Two folding blades of a drone's propeller turn on upright pins. This hub carries the lower ends of the pins and bolts to the motor; a separate strap ties the upper ends. Origin: the motor's axis, at its top face.

- Motor: a 34 mm face with M3 threads at (±4, ±12.6), and a centring head 13.96 mm across and 2 mm high.
- Blade pins: at (±25, 0), pressed in from below up to their heads; 6.02 mm where they are pressed.
- The strap stands on two 5 mm posts at (±11.5, 0), held by M3 screws from above.
- Each blade pulls outward with 2.3 kN at 6,500 rpm; the hub takes 1.2 kN of it.
- The blades lie on 12 mm washers on the hub.
- It must be balanced, and resist spray.
- 12,000 a year.

The pull of the blades rules here. At a pin hole the hub is 19 mm wide and 4 mm thick, so 13 x 4 = 52 mm² remains beside the 6 mm hole: 1,200 / 52 = 23 MPa. The pin itself presses with 1,200 / 24 = 50 MPa. Both are low for 7075-T6, even under a load that returns with every flight, and it holds a press fit well.

A flat plate is simple to mill from bar. Outline, 14 mm pilot, pin holes and threads are cut in one set-up, so the blades sit at equal distances from the axis and the propeller starts close to balance.

The plan is a slot shape between the pins, with a lobe on each side to carry the four motor screws round the pilot. Fillets of 8 mm lead one into the other, without a sharp corner in the loaded strip. Anodising guards against fertiliser.

The model, in CadQuery:

```python
"""Propeller hub."""

import cadquery as cq

M3_CLEAR = 3.4
SHAFT_HEAD = (14, 2)
HUB_T = 4
HUB_W = 19
PIVOT_R = 25
POST_R = 11.5
PIVOT_D = 6
HUB_SCREWS = [(x, y) for x in (-4, 4) for y in (-12.6, 12.6)]
PIVOTS, POSTS = ([(-r, 0), (r, 0)] for r in (PIVOT_R, POST_R))

lobes = (
    cq.Workplane("XY")
    .polyline([(-18, -5), (-6.5, -16.2), (6.5, -16.2), (18, -5), (18, 5), (6.5, 16.2), (-6.5, 16.2), (-18, 5)])
    .close()
    .extrude(HUB_T)
    .edges("|Z")
    .fillet(3)
)

hub = (
    cq.Workplane("XY")
    .slot2D(2 * PIVOT_R + HUB_W, HUB_W)
    .extrude(HUB_T)
    .union(lobes)
    .edges("|Z")
    .filter(lambda e: abs(abs(e.Center().y) - HUB_W / 2) < 0.01 and abs(e.Center().x) < PIVOT_R - 1)
    .fillet(8)
)

hub = hub.faces(">Z").workplane(origin=(0, 0, HUB_T)).hole(SHAFT_HEAD[0])
for spots, d in ((HUB_SCREWS, M3_CLEAR), (POSTS, 3), (PIVOTS, PIVOT_D)):
    hub = hub.pushPoints(spots).hole(d)

result = hub
```
